Behind the cabin of a multirotor aircraft, two sloping stays run aft and converge. Where the rotor ribs push on them from outside, something must keep them apart.
- Stays: 32 mm round tubes of 6061 aluminium. At this station their axes are 370 mm apart and level with each other. Each makes 79° with the line that joins them.
- The ribs squeeze the stays together with up to 4.6 kN at full lift.
- A 16 mm upright mast meets the middle of the span from below and pushes with up to 1.5 kN.
- The frame is welded and then aged.
- Ten are needed a year.

The squeeze alone would need very little metal; the mast in the middle decides the section. As a beam on free ends, the span sees 1500 x 370/4 = 139 N·m.

In 32 x 2 tube that is 104 MPa, and 4.6 kN over 188 mm² adds 24 MPa. The sum of 128 MPa stays under the 170 MPa at which aged 6061 welds yield. A 1.5 mm wall would come to 165 MPa, which leaves nothing in hand. The material is 6061, to weld to the stays.

It is a straight piece of tube, sawn and then notched at both ends with a 32 mm hole saw. Since the stays converge, each notch is cut 11° off square, and the two are mirror images. The ends are sawn short of the stays' axes, so that the notches have no feather edges. The mast is notched to this tube, which needs no hole for it.

CAD program (CadQuery, mm):

```python
"""Tail tie."""

import math
import cadquery as cq

STAY = (32, 2)
BULKHEAD_X, END_X, RIB_X = 857, 2463, 1520
TAIL_Z = 865
ROLL_Z = 1310
TAIL_STAY_Y = 315
SET_BACK = 8  # how far short of its node an end is sawn, so that the notch has no feather edge


def between(a, b, **at):
    """The point of the line from a to b that has the given x, y or z."""
    ((axis, value),) = at.items()
    k = "xyz".index(axis)
    return tuple(p + (q - p) * (value - a[k]) / (b[k] - a[k]) for p, q in zip(a, b))


TAIL_STAY = ((BULKHEAD_X, TAIL_STAY_Y, ROLL_Z), (END_X, 0, TAIL_Z))
TAIL_NODE = between(*TAIL_STAY, x=RIB_X)

d, wall = STAY
length = 2 * TAIL_NODE[1]  # from node to node, along x
stay_run = math.hypot(END_X - BULKHEAD_X, ROLL_Z - TAIL_Z)  # of a tail stay, along z

result = (
    cq.Workplane("YZ", origin=(SET_BACK, 0, 0))
    .circle(d / 2)
    .circle(d / 2 - wall)
    .extrude(length - 2 * SET_BACK)
)

# Notches for the left and right tail stays
for x, lean in ((0, TAIL_STAY_Y), (length, -TAIL_STAY_Y)):
    axis = cq.Plane(origin=(x, 0, 0), xDir=(0, 1, 0), normal=(lean, 0, stay_run))
    result = result.cut(cq.Workplane(axis).circle(d / 2).extrude(3 * d, both=True))
```
